- Covers the lever, coil and magnet of a laboratory balance against moving air and dirt. It carries no load.
- It fits over a milled frame 68 mm wide: a flat bed with an upright at each end.
- Datum: two M3 threads, one in each side edge of the bed. The bed's underside is 3 mm below them.
- The front upright's face is 30 mm ahead of the threads; the rear upright stands 33 to 39 mm behind them.
- Screw heads on a moving guide arm reach 44.7 mm above the threads and may not touch.
- Two adjusting screws on top of the front upright must stay within reach from above.
- The arm that carries the pan begins 37 mm behind the threads, 47 mm above them, and sinks slightly under load.
- The housing's ceiling is 55.5 mm above the threads.
- A strong magnet sits inside; the cover may not disturb its field.
- Yearly need: 3,000, one per balance.

The frame's two uprights already close most of the ends, so the cover needs only a roof and two sides. That is one strip of sheet with two bends, cut on the laser and folded. Aluminium 5052 folds well and does not disturb the magnet's field. With no load to carry, 0.8 mm is enough.

The sides stand 68 mm apart inside, so they lie against the bed's edges, where one M3 screw on each side holds them. They reach 1 mm below the bed and leave no slit along it.

The roof's underside is 45.8 mm above the threads, 1.1 mm over the screw heads on the guide arm.

The length is 63 mm. At the front the roof stops 1 mm short of the upright, so the adjusting screws can be turned with the cover on. At the rear it laps the upright by 1 mm and ends 3 mm before the pan's arm, which can sink without touching it.

The part in OpenSCAD (millimetres):

```openscad
// Cell cover. The two M3 threads from which the brief measures lie
// on the line y = -50, z = 38; the front is toward -y, and z points up.

$fn = 96;

CLEAR = 3.4;
PAN_Y = -4;
HIGH_Z = 80;
FRAME_Y = -80;
FRAME_HALF = 34;
BED_Z = 35;
BED_TOP = 41;
BED_MID = (BED_Z + BED_TOP) / 2;
COVER_Y = -50;
COVER_T = 0.8;
COVER_TOP = HIGH_Z + 4.2 + COVER_T / 2;
SIDES = [1, -1];
eps = 0.01;

// An upright outline from level low to high, with its upper corners rounded.
module arch(half, low, high, r) {
    hull() {
        translate([-half, low]) square([2 * half, 1]);
        for (s = SIDES)
            translate([s * (half - r), high - r]) circle(r);
    }
}

// The section of a sheet bent square at both upper corners; inside radius t.
module folded(t) {
    difference() {
        arch(FRAME_HALF + t, BED_Z - 1, COVER_TOP, 2 * t);
        arch(FRAME_HALF, BED_Z - 1 - eps, COVER_TOP - t, t);
    }
}

difference() {
    translate([0, PAN_Y - 12, 0])
        rotate([90, 0, 0])
            linear_extrude(PAN_Y - 12 - (FRAME_Y + 1))
                folded(COVER_T);
    translate([-40, COVER_Y, BED_MID])
        rotate([0, 90, 0])
            cylinder(d = CLEAR, h = 80);
}
```
